The steered front wheel of a tow tractor runs on a fixed axle between two fork legs. From the wheel's middle, each leg's inner face is at 82 mm; legs are 15 thick and bored 46. The wheel's two bearings have 40 mm bores. Spacers and a sleeve of the same bore fill the room between them and the legs, and the sleeve slides through the left leg and ends at 99. There a tab washer, 1.25 thick with a tongue in a 6 mm slot, and an M35 x 1.5 nut, 8 wide, clamp the whole row against the right leg, without bending the fork. The axle goes in from the right, where 240 mm of room lie beside the wheel well. It carries 6.1 kN and 2.4 kN of braking. 100 a year.

Load first: 6.6 kN combined at mid-span, between legs 179 mm apart, bends the axle with at most 295 N m. A solid 40 mm shaft sees 47 MPa, and 42CrMo4 leaves plenty for kerbs.

I turn it from bar. The head is 58 mm in diameter and 12 long, milled to a hexagon of 50 so that it can be held while the nut is tightened. Next comes a 46 mm seat for the right leg. It is only 14 mm long, 1 short of the leg's inner face, so the first spacer bears on the leg and not on the shoulder. The leg is clamped between head and spacer.

The 40 mm journal runs from there through the bearings and into the sleeve, to 94. After a 3 mm undercut the M35 thread begins at 97, inside the sleeve, and ends at 110, just past the nut. A 6 mm slot along it takes the washer's tongue. The whole is 219 mm long and fits the room beside the well.

The model, in CadQuery:

```python
"""Front axle."""

import math
import cadquery as cq

MID_PLATE = 15
LEAD_IN = 0.5
TAPER = (40, 68, 19)
BACKPLATE_W = -82
NUT_D = 35
TAB_SLOT = 6
TAB_FLOOR = 14.8
LEG_OUT = MID_PLATE - BACKPLATE_W


def turn(start, d, end, lead_ins):
    """A turned length along z, with a lead-in on the selected edges."""
    return (
        cq.Workplane("XY", origin=(0, 0, start))
        .circle(d / 2)
        .extrude(end - start)
        .edges(lead_ins)
        .chamfer(LEAD_IN)
    )


JOURNAL = TAPER[0] - 0.02


def tab_slot_end(washer):
    """The middle of the slot's round end, for a washer that lies at this height."""
    return washer + 0.5


def tab_slot(washer):
    bottom, top = tab_slot_end(washer) - TAB_SLOT / 2, washer + 20
    return (
        cq.Workplane("YZ", origin=(TAB_FLOOR, 0, (bottom + top) / 2))
        .slot2D(top - bottom, TAB_SLOT, 90)
        .extrude(NUT_D - TAB_FLOOR)
    )


LEG_BORE = 46
AXLE_AF = 50
NUT_W = LEG_OUT + 2

hexagon = (
    cq.Workplane("XY", origin=(0, 0, -LEG_OUT - 12))
    .polygon(6, AXLE_AF / math.cos(math.pi / 6))
    .extrude(12)
)
head = turn(-LEG_OUT - 12, 58, -LEG_OUT, "%CIRCLE").intersect(hexagon)
undercut = (
    cq.Workplane("XY", origin=(0, 0, NUT_W - 5))
    .circle((NUT_D - 2.4) / 2)
    .extrude(3)
)

axle = (
    head
    .union(turn(-LEG_OUT, LEG_BORE - 0.03, BACKPLATE_W - 1, ">Z"))
    .union(turn(BACKPLATE_W - 1, JOURNAL, NUT_W - 5, ">Z"))
    .union(undercut)
    .union(turn(NUT_W - 2, NUT_D, NUT_W + 11, "%CIRCLE"))
    .cut(tab_slot(NUT_W))
)

result = axle
```
